A removable insert keeps four foods apart in the tray of a feeding robot, whose spoon, with an oval bowl 27 mm wide and 44 mm long, must reach into the corners. The tray is 234 mm square inside at 35 mm above its floor and stands 42 mm deep; two 5 mm pegs come up through 5.5 mm holes in that floor and rise 1.5 mm above it, 110.5 mm from the middle and 85 mm to each side. Each food needs at least 300 ml, served hot, and the insert is lifted out after every meal for the dishwasher, with 60 to be made a year.

Hot food and a dishwasher point to polypropylene. A thin, open shape at sixty a year suits vacuum forming, which needs only one simple mould.

I form four cells, 108 mm square at the top, with 6 mm ribs between them. They are nearly 34 mm deep and hold about 370 ml each to the brim. The program draws the wall 1.2 mm thick throughout, but forming stretches the sheet from 534 to about 990 cm², or 1.9 times. It must therefore start at 2.5 mm, which leaves 2.5/1.9 = 1.3 mm on average. The rim stays thicker and the corners at the floor come out thinner; the first piece must show whether those are stiff enough. The walls lean by 5°, so the liner leaves its mould and the spoon can run up them.

The bowl's tip has a radius of 13.5²/22 = 8 mm. Cell corners of 12 mm, still 9 mm at the floor, therefore let it follow the wall, and a 6 mm radius at the floor leaves no sharp corner to hold food. On the underside that same rounding clears the pegs.

The rim is trimmed to 231 mm square, which leaves 1.5 mm on each side. It lies 6 to 7 mm below the tray's edge, so spilt food stays in the tray. Thin liquid can still run down past the rim and seep out through the holes round the pegs.

The part in build123d (millimetres):

```python
"""Tray liner."""

from build123d import *

TRAY = 240
TRAY_H = 45
LINER, LINER_H, LINER_T, CELL, CELL_RIB, CELL_R, CELL_DRAFT = 231, 35, 1.2, 108, 6, 12, 5
CUT = Mode.SUBTRACT


def block(x, y, z, mode=Mode.ADD):
    with Locations((x[0], y[0], z[0])):
        Box(x[1] - x[0], y[1] - y[0], z[1] - z[0], align=Align.MIN, mode=mode)


def both(size, centre=0):
    return centre - size / 2, centre + size / 2


def liner_form(thickness):
    """All that lies above the liner's face, or with its thickness all above its back."""
    top = LINER_H - thickness
    with BuildPart() as form:
        block(both(TRAY + 20), both(TRAY + 20), (top, TRAY_H))
        with BuildSketch(Plane.XY.offset(top)), GridLocations(CELL + CELL_RIB, CELL + CELL_RIB, 2, 2):
            RectangleRounded(CELL + 2 * thickness, CELL + 2 * thickness, CELL_R + thickness)
        extrude(amount=LINER_T - LINER_H, taper=CELL_DRAFT)
        fillet(form.edges().group_by(Axis.Z)[0], CELL_R / 2 + thickness)
        fillet([e for e in form.edges().filter_by_position(Axis.Z, top - 0.01, top + 0.01) if max(abs(e.center().X), abs(e.center().Y)) < TRAY / 2], 2.2 - thickness)
    return form.part


with BuildPart() as liner:
    with BuildSketch():
        Rectangle(LINER, LINER)
    extrude(amount=LINER_H + 1)
    add(liner_form(LINER_T), mode=Mode.INTERSECT)
    add(liner_form(0), mode=CUT)

result = liner.part
```
